Two of these hold each arc chute in its window in a switch housing, yet a hand must be able to pull the chute out with 10 to 100 N. Each sits on a plate with two 2.6 mm holes, 16 mm apart, between walls 27 mm apart. Measured from the midpoint between the holes, on the plate's face, the inner edge of the window's sill lies 18.1 mm toward the contacts and 5.8 mm above the plate, the sill runs 12.5 mm outward from there, closing on the plate at 15°, and live blades 10 mm wide over the pair swing through the middle from 18 mm inward; hot arc gas passes by, and 240,000 are needed a year.

A forked leaf can catch the sill on both sides of the blades. Its two fingers are 5 mm wide and 16 mm apart, which leaves 3 mm beside the blade pair. At 26 mm overall it fits between the walls. It is stamped and bent from 0.6 mm full-hard stainless 301, which stays springy and free of rust in arc gas.

Each finger ends in a hump that stands about 1.3 mm higher than the sill's edge, just behind it. Toward the contacts the hump slopes at 35° to the push, so the chute snaps in. The holding side stands at 45°, so a firm pull frees it.

A finger reaches about 17 mm from the fork. Pressing it down 1.3 mm takes 3 × 190,000 × 0.09 × 1.3 / 17.2³ = 13 N. That puts 13 × 17.2 / 0.3 = 750 MPa on its root, which full-hard strip bears, with a yield strength of about 965 MPa, and soft strip does not. The hump's top is an arc of 4.2 mm radius, so its slope eases as the finger goes down, and the pull peaks at about 0.9 mm and 25°, where a finger presses with 9 N. With friction of 0.2, four fingers need about 4 × 9 × 0.73 = 26 N to let go, to be tested. The bends have a 3.6 mm inside radius, six thicknesses.

The part in CadQuery (millimetres):

```python
"""Clip. Drawn on its plate's face, Z = 0, with the midpoint between the holes at X = 32 and the contacts toward -X; the fingers' humps snap behind the window's sill."""

from math import copysign, cos, radians, sin
import cadquery as cq

SPLITTER_L = 38
RIVET_HOLE = 2.6
RIVETS = ((32, -8), (32, 8))
CLIP_T, CLIP_W, CLIP_R, FINGER_W, CLIP_BASE = 0.6, 26, 3.6, 5, 10
FINGER = ((11.6, 10), (7.2, 50), (6, -80))  # length, and the bend before it


def polar(r, angle):
    return r * cos(radians(angle)), r * sin(radians(angle))


def left(way):
    return cq.Vector(-way.y, way.x)


def strip(points, thickness, radius):
    """The edge view of bent strip, from the corners of its middle line."""
    half = thickness / 2
    middle = radius + half
    start = points[0] - left((points[1] - points[0]).normalized()) * half
    face = cq.Workplane("XZ").moveTo(start.x, start.y)
    # out along one side of the middle line, and back along the other
    for path in (points, points[::-1]):
        ways = [(b - a).normalized() for a, b in zip(path, path[1:])]
        first = path[0] + left(ways[0]) * half
        last = path[-1] + left(ways[-1]) * half
        face = face.lineTo(first.x, first.y)
        for corner, u, v in zip(path[1:], ways, ways[1:]):
            inward = (v - u).normalized()
            centre = corner + inward * (2 * middle / (u + v).Length)
            turn = copysign(1, u.cross(v).z)
            r = middle - turn * half
            a = centre - left(u) * (turn * r)
            b = centre - inward * r
            c = centre - left(v) * (turn * r)
            face = face.lineTo(a.x, a.y).threePointArc((b.x, b.y), (c.x, c.y))
        face = face.lineTo(last.x, last.y)
    return face.close()


CLIP_END = SPLITTER_L - 1
CLIP_FORK = CLIP_END - CLIP_BASE + 1.5

points, heading = [cq.Vector(CLIP_END, CLIP_T / 2), cq.Vector(CLIP_END - CLIP_BASE, CLIP_T / 2)], 180
for length, bend in FINGER:
    heading -= bend
    points.append(points[-1] + cq.Vector(*polar(length, heading)))

clip = (
    strip(points, CLIP_T, CLIP_R)
    .extrude(CLIP_W / 2, both=True)
    .edges("|Z")
    .edges(">X")
    .fillet(1)
)
fork = (
    cq.Workplane("XY")
    .box(SPLITTER_L, CLIP_W - 2 * FINGER_W, CLIP_W, centered=(False, True, False))
    .edges("|Z")
    .fillet(1)
    .translate((CLIP_FORK - SPLITTER_L, 0, 0))
)
rivets = cq.Workplane("XY").pushPoints(RIVETS).circle(RIVET_HOLE / 2).extrude(CLIP_T)

result = clip.cut(fork).cut(rivets)
```
